Driven wheel for a toy car, pressed onto its axle by a ten-year-old against a table top. The datum is the middle plane of the tyre.

The axle is 2 mm steel. Its end lies 0.5 mm outboard of the datum, and its last 3.8 mm are knurled, with crests of 2.0 ± 0.03 mm. The wheel must stop there by itself, run true and never slip under 2.9 mN·m, the stalled motor's whole torque at the axle, which one wheel takes alone when it is held and the other is off the ground. Inboard, a loose tube on the axle needs all the room from 4.6 mm on.

The tyre is a plain rubber ring of 2.5 mm round section, 31.5 mm inside and 36.5 mm outside when free. It is rolled on by hand and has to stay on when the wheel scrubs sideways in a curve. A hand on the car adds 25 N per wheel. We make 60,000 a year, and a mould may have two side slides.

Polypropylene suits a hub that is forced over a knurl: it gives without cracking. The wheel is injection moulded, with the tyre groove formed by two slides.

The bore is blind and its floor sits 0.5 mm outboard of the datum, so the axle's end is the stop and the child measures nothing. The bore is 1.9 mm, 0.1 mm tight on the crests. Its first 1.2 mm opens to 2.1 mm, which lines the wheel up before it bites.

The hub is 4.6 mm across and reaches 4.2 mm inboard, 0.4 mm short of the tube. That gives over 3 mm of grip.

The groove's floor has a radius of 16.05 mm against the tyre's free 15.75 mm, so the rubber is stretched about 2 % and holds itself. The lips rise 0.45 mm beside it.

A 1.8 mm web joins the hub to a rim 4 mm wide. The outer face is dished 0.4 mm round a small boss.

The part in build123d (millimetres):

```python
"""Rear wheel."""

import math
from build123d import *

REAR_TYRE_D = 36.5
DRAFT = 1
EDGE_R = 0.3
AXLE_D = 2
PRESS = 0.1  # of the bore on the knurl's crests
SLIP_BORE = 2.1  # guides a hub on the plain shank
PILOT_L = 1.2  # of SLIP_BORE in a wheel
HUB_FLOOR = 0.5  # the blind bore stops the axle this far outside the tyre's middle
LEAD_IN = 0.3
CORD = 2.5  # tyre section
TYRE_GRIP = 0.3  # the groove's floor stretches the tyre's radius by this much
WHEEL_W = 4
GROOVE = 0.45  # from the rim's lips to the groove's floor
RIM_DEPTH = 1.6
DISH = 0.4  # recess of the outer face, round a boss
REAR_DISH_D = 20
WHEEL_BOSS_D = 7
WEB, WEB_R = 1.8, 0.6
HUB_D = 4.6
DIMPLE_D, DIMPLE = 2.2, 0.3  # in the boss
HUB_REACH = 4.2  # inward from the middle of the tyre


def rounded(corners):
    """A sketch through corners (x, y, radius); a radius of 0 stays sharp."""
    with BuildSketch() as outline:
        with BuildLine():
            Polyline([(x, y) for x, y, _ in corners], close=True)
        make_face()
        for x, y, radius in corners:
            if radius:
                fillet(outline.vertices().sort_by_distance((x, y, 0))[0], radius)
    return outline.sketch


tyre_d = REAR_TYRE_D
dish_d = REAR_DISH_D

floor = tyre_d / 2 - CORD + TYRE_GRIP
rim, face, hub, bore, pilot = floor + GROOVE, WHEEL_W / 2, HUB_D / 2, (AXLE_D - PRESS) / 2, SLIP_BORE / 2
outer, inner, well = face - DISH, face - DISH - WEB, rim - RIM_DEPTH
lean = math.tan(math.radians(2 * DRAFT))
with BuildPart() as disc:
    with BuildSketch(Plane.XZ):
        add(rounded([
            (0, HUB_FLOOR, 0), (bore, HUB_FLOOR, 0), (bore, PILOT_L + LEAD_IN - HUB_REACH, 0), (pilot, PILOT_L - HUB_REACH, 0),
            (pilot, LEAD_IN - HUB_REACH, 0), (pilot + LEAD_IN, -HUB_REACH, 0),
            (hub - HUB_REACH * lean, -HUB_REACH, 0), (hub, inner, WEB_R),
            (well, inner, WEB_R), (well + face * lean, -face, EDGE_R), (rim, -face, EDGE_R),
            (rim, face, EDGE_R), (dish_d / 2 + DISH, face, 0), (dish_d / 2, outer, WEB_R),
            (WHEEL_BOSS_D / 2, outer, WEB_R), (WHEEL_BOSS_D / 2 - DISH, face, 0),
            (DIMPLE_D / 2, face, 0), (DIMPLE_D / 2 - DIMPLE, face - DIMPLE, 0), (0, face - DIMPLE, 0),
        ]))
        with Locations((floor + CORD / 2, 0)):
            Circle(CORD / 2, mode=Mode.SUBTRACT)  # tyre groove
    revolve(axis=Axis.Z)

result = disc.part
```
